Four spacers hold two aluminium plates apart in the tower of a harvesting robot. That makes 160 a year.

Take the lower plate's top as datum; the upper plate's underside is 78 mm above it. The spacers stand on a rectangle of 180 x 160 mm. Both plates have 6.6 mm holes on each spacer's axis. An M6 screw reaches 12 mm below the upper plate, and an M6 stud stands 12.5 mm above the lower one. Neighbouring units leave a radius of 6 mm round the axis.

A servo on the lower plate turns the robot's arm above the upper one, with up to 10.6 N m, so the spacers must resist twisting between the plates. The mechanic needs to hold each one still while tightening. The air is damp.

Hexagon bar, 10 mm across flats, answers two needs at once: a spanner holds it, and its corners reach 5.8 mm from the axis, just inside the 6 mm allowed. But the 6.6 mm holes let a spacer sit 0.3 mm off the axis, and a corner could then touch a unit. So the mechanic tightens it with a flat toward the nearest unit, which reaches 5.3 mm at most. I choose 6061-T6, which needs no coating here.

The bar is cut, faced to 78 mm and drilled and tapped M6 from both ends in the lathe. The threads are 15 mm deep, which takes the 12.5 mm stud with some to spare, and 2 mm of metal remains beside them at the flats.

The servo's 10.6 N m acts on four spacers about 120 mm from the middle, 22 N each. Held at both ends, a spacer bends with 22 x 39 = 0.9 N m. At the threaded end, with 93 mm³ of section modulus, that is 9 MPa.

The model, in build123d:

```python
"""Upper pillar."""

from build123d import *

PITCH = {2: 0.4, 2.5: 0.45, 3: 0.5, 4: 0.7, 5: 0.8, 6: 1, 8: 1.25, 13: 1}  # thread pitches; this part uses M6
TAP_DRILL = {2: 1.6, 2.5: 2.05, 3: 2.5, 4: 3.3, 5: 4.2, 6: 5, 8: 6.8}
UP = (0, 0, 1)
DOWN = (0, 0, -1)
MID_Z = 290
DECK_Z = 373
SHELF_T = 5
PILLAR_AF = 10
PILLAR_THREAD = 15
UPPER_PILLAR = DECK_Z - MID_Z - SHELF_T


def facing(at, way=UP, x=None):
    """A place at a point, with its z along way."""
    return Plane(origin=at, z_dir=way, x_dir=x).location


def holes(d, depth, places):
    """Holes that go in against each place's z."""
    with Locations(*places):
        Cylinder(d / 2, depth, align=(Align.CENTER, Align.CENTER, Align.MAX), mode=Mode.SUBTRACT)


def tapped(m, depth, places):
    """Blind threads, drilled three pitches deeper."""
    holes(m, depth, places)
    holes(TAP_DRILL[m], depth + 3 * PITCH[m], places)


length = UPPER_PILLAR

with BuildPart() as piece:
    with BuildSketch():
        RegularPolygon(PILLAR_AF / 2, 6, major_radius=False)
    extrude(amount=length)
    tapped(6, PILLAR_THREAD, [facing((0, 0, 0), DOWN), facing((0, 0, length))])

result = piece.part
```
